- Carries a sanding head's power socket beside a robot tool, so that a lead can be plugged in.
- Datum: midpoint between two M5 threads, 16 apart on a level line, in an upright flat of the coupling. The flat ends 12.3 mm to each side.
- Space on that flat: a plate lies 5.5 below the line and ends 33 mm out; an overhang starts 6.5 above.
- Screws: M5×10, threads 7.8 deep.
- Socket centre: 76.5 mm out and 34.3 mm below the datum. It needs a Ø20.5 opening and four M3 threads on a 19.8 mm square, parallel to the flat.
- Plugging in pushes 40 N square to the flat.
- As light as practical; 300 a year.

Everything lies in one plane, so a flat laser-cut sheet does the job with no bend. The M5 and M3 holes are drilled, and the M3 tapped, in a jig afterwards.

The arm is 8.5 mm wide, which fits between plate and overhang with 1.25 mm below. Beyond the plate it turns down into a leg 31 mm wide, which leaves about 4 mm outside the M3 threads.

The push on the plug and the stock sizes set the thickness. From the flat's end to the socket is 64.2 mm, so 40 N gives 2,570 N mm. The 3.175 mm sheet has a section modulus of 8.5 × 3.175² / 6 = 14.3 mm³, and the stress is 180 MPa. 7075-T6 yields at about 500 MPa, which leaves a margin for the twist from the low socket.

The sheet also lets the M5×10 screws reach 6.8 mm into their 7.8 mm threads. A 9 mm radius eases the inner corner where arm meets leg. The 0.3 mm deep tick engraved 22 mm out sees about the same bending stress.

The 3.175 mm (1/8 inch) is a stock thickness of 7075-T6. A sheet of 3.42 mm would bring the stress down to 155 MPa, but isn't stocked.

The part in build123d (millimetres):

```python
"""Cable holder.

The origin is in line with the datum, but on the holder's outer face: x runs out, to the left
as one faces the flat, y up and z into the flat. The face at z = HOLDER_T lies on the flat.
"""

import math
from build123d import *

def corners(half_x, half_y, x=0, y=0):
    return [(x + i * half_x, y + j * half_y) for i, j in ((1, 1), (-1, 1), (-1, -1), (1, -1))]


SIDES = (1, -1)
CLEAR = {3: 3.4, 5: 5.5, 6: 6.6}  # clearance holes
PORT_PITCH = 16
HOLDER_T = 3.175  # 1/8 inch, a stock thickness of 7075-T6
ARM_W, ARM_END, ARM_END_R = 8.5, -12.5, 3.5
EYE_AT, EYE_D, LEG_W, LEG_CORNER, LEG_ROOT_R = (76.5, -34.3), 20.5, 31, 5, 9
SHOULDER_X, SHOULDER_ANGLE, SHOULDER_R, ELBOW_R = 68, 40, 30, 14
SOCKET_SCREWS = corners(9.9, 9.9, *EYE_AT)  # M3 on 19.8, the flange of the head's socket
TICK_X, TICK_L, TICK_W, TICK_H = 22, 4.5, 0.4, 0.3


def rounded(points):
    """A polygon through (x, y) or (x, y, corner radius)."""
    with BuildSketch() as shape:
        with BuildLine():
            Polyline(*[p[:2] for p in points], close=True)
        make_face()
        for x, y, radius in (p for p in points if len(p) == 3):
            fillet(shape.vertices().sort_by_distance((x, y, 0))[0], radius)
    return shape.sketch


HOLDER_SCREWS = [(side * PORT_PITCH / 2, 0) for side in SIDES]


def holder_outline():
    inner, outer, foot = EYE_AT[0] - LEG_W / 2, EYE_AT[0] + LEG_W / 2, EYE_AT[1] - LEG_W / 2
    elbow = ARM_W / 2 - (outer - SHOULDER_X) * math.tan(math.radians(SHOULDER_ANGLE))
    return rounded([(ARM_END, ARM_W / 2, ARM_END_R), (ARM_END, -ARM_W / 2, ARM_END_R), (inner, -ARM_W / 2, LEG_ROOT_R), (inner, foot, LEG_CORNER),
                    (outer, foot, LEG_CORNER), (outer, elbow, ELBOW_R), (SHOULDER_X, ARM_W / 2, SHOULDER_R)])


with BuildPart() as holder:
    extrude(holder_outline(), amount=HOLDER_T, dir=(0, 0, 1))
    with Locations((0, 0, HOLDER_T)):
        with Locations(EYE_AT):
            Hole(EYE_D / 2)
        with Locations(*HOLDER_SCREWS):
            Hole(CLEAR[5] / 2)
        with Locations(*SOCKET_SCREWS):
            Hole(3 / 2)
        with Locations((TICK_X, 0)):
            Box(TICK_W, TICK_L, 2 * TICK_H, mode=Mode.SUBTRACT)

result = holder.part
```
